This piece passes an axle's clamping force from a ball bearing into an aluminium track wheel, and must stay with the wheel when the axle is drawn.

Take the bearing's outer face as zero, with distances toward the wheel:
- The bearing's inner ring is 12 mm in bore and 15.8 outside, with 0.3 mm chamfers. The outer ring's face, up to 26.5 mm across, lies at the same level. It stands still while the wheel turns, so nothing may touch it.
- The wheel's hub face is at 3.0 mm and is 28 mm across. From there a 16.00 mm bore, with a 0.4 mm chamfer at its mouth, runs 8.5 mm deep.
- The axle is 12 mm in diameter and runs through.

The axle's nut is tightened to 30 N m, which gives about 15 kN. Wheels run in wet soil. We need 480 a year.

The clamping force has to go through a ring barely 2 mm wide, so strength at that face decides the material. The nose is 15.6 mm across, just inside the inner ring's 15.8, and 0.8 mm long, which keeps the collar off the standing outer ring. With both pieces' chamfers, about 57 mm² touch: 15,000 / 57 = 263 MPa. That is too much for mild steel and leaves 6061 aluminium no margin, so I take pre-hardened 42CrMo4.

On the soft wheel the force needs area. A 24 mm collar, 2.2 mm thick, bears on about 220 mm², or 68 MPa.

The spigot is 16.04 mm in the 16.00 bore, so it is pressed in and stays. At 8 mm it ends 0.5 mm short of the bore's floor, so the collar always seats. The 12.1 mm bore slides over the axle. All faces are turned from bar, then zinc-plated against wet soil.

The model, in build123d:

```python
"""Wheel bush. Pressed into the wheel up to its collar; its nose bears on the bearing's inner ring alone.
z = 0 is the middle between the two wheels on the axle: the bearing's outer face lies at z = 28.3, and the wheel beyond it"""

import math
from build123d import *

class Sizes:
    """A set of named sizes."""

    def __init__(self, **sizes):
        self.__dict__.update(sizes)


EDGE = 0.5
PLATE = 4
FRAME_GAP = 56
BUSH_FLANGE = (22, 1)
ARM_PLAY = 0.2
ARM_GAP = FRAME_GAP - 2 * (PLATE + BUSH_FLANGE[1] + ARM_PLAY)
WHEEL_BEARING = (24, 6, 26.5, 1.5)
WHEEL_BUSH = Sizes(nose=(15.6, 0.8), collar=(24, 2.2), spigot=(16, 8), bore=12.1, press=0.04)
X, Y, Z = Vector(1, 0, 0), Vector(0, 1, 0), Vector(0, 0, 1)
PITCH = {2: 0.4, 3: 0.5, 4: 0.7, 5: 0.8, 6: 1, 8: 1.25, 10: 1.5, 12: 1.75}


def frame(origin=(0, 0, 0), z=Z, x=None):
    z = Vector(z).normalized()
    return Plane(origin=origin, z_dir=z, x_dir=x if x is not None else (Y if abs(z.X) > 0.9 else X).cross(z).cross(z) * -1).location


def drill(holes):
    """Cuts the holes from the part in hand."""
    tools = []
    for h in holes:
        r, tip = h.d / 2, math.tan(math.radians(31))
        mouth = [(0, -2), (h.sink / 2 + 2, -2), (r, h.sink / 2 - r)] if h.sink else [(0, -0.2), (r, -0.2)]
        if h.kind == "tapped":
            core = r - PITCH[h.d] / 2
            end = [(r, h.thread), (core, h.thread), (core, h.depth), (0, h.depth + core * tip)]
        elif h.kind == "reamed":
            end = [(r, h.depth + 0.4), (r - 0.1, h.depth + 0.4), (r - 0.1, h.depth + 1), (0, h.depth + 1 + (r - 0.1) * tip)]
        else:
            end = [(r, h.depth), (0, h.depth + r * tip * (h.kind == "blind"))]
        tools.append(frame(h.at, h.along) * Solid.revolve(profile([*mouth, *end]), 360, Axis.Z))
    add(tools, mode=Mode.SUBTRACT)


def profile(points):
    """A face in the XZ plane from (radius, z) points."""
    return Face(Wire.make_polygon([(r, 0, z) for r, z in points]))


def steps(start, *lengths):
    """(diameter, z) points of a stepped contour from (diameter, end) pairs."""
    points = []
    for d, end in lengths:
        points += [(d, start), (d, end)]
        start = end
    return points


def contour(outside, inside=None, edge=EDGE):
    """The half section of a round piece, with its square outside corners chamfered."""
    inside = inside or [(0, outside[0][1]), (0, outside[-1][1])]
    loop = [Vector(d / 2, z) for d, z in [*outside, *inside[::-1]]]
    loop = [p for p, q in zip(loop, loop[1:] + loop[:1]) if (p - q).length > 1e-6]
    out = []
    for a, b, c in zip(loop[-1:] + loop, loop, loop[1:] + loop[:1]):
        u, v = b - a, c - b
        if edge and b.X > 0 and u.normalized().cross(v.normalized()).Z > 0.999 and min(u.length, v.length) > 1.9 * edge:
            out += [b - u.normalized() * edge, b + v.normalized() * edge]
        else:
            out.append(b)
    return [(round(p.X, 4), round(p.Y, 4)) for p in out]


def done(builder, holes=(), section=None):
    """The finished solid, with the hole table and half section that its programs are written from."""
    part = builder.part
    part.holes, part.section = list(holes), section
    return part


def turned(outside, inside=None, holes=(), edge=EDGE):
    section = contour(outside, inside, edge)
    with BuildPart() as piece:
        revolve(profile(section), Axis.Z)
        if holes:
            drill(holes)
    return done(piece, holes, section)


BEARING_FACE = ARM_GAP / 2 + PLATE + WHEEL_BEARING[3]
WHEEL_HUB = BEARING_FACE + WHEEL_BUSH.nose[1] + WHEEL_BUSH.collar[1]

b, end = WHEEL_BUSH, WHEEL_HUB + WHEEL_BUSH.spigot[1]

result = turned(steps(BEARING_FACE, (b.nose[0], BEARING_FACE + b.nose[1]), (b.collar[0], WHEEL_HUB), (b.spigot[0] + b.press, end)), steps(BEARING_FACE, (b.bore, end)), edge=0.15)
```
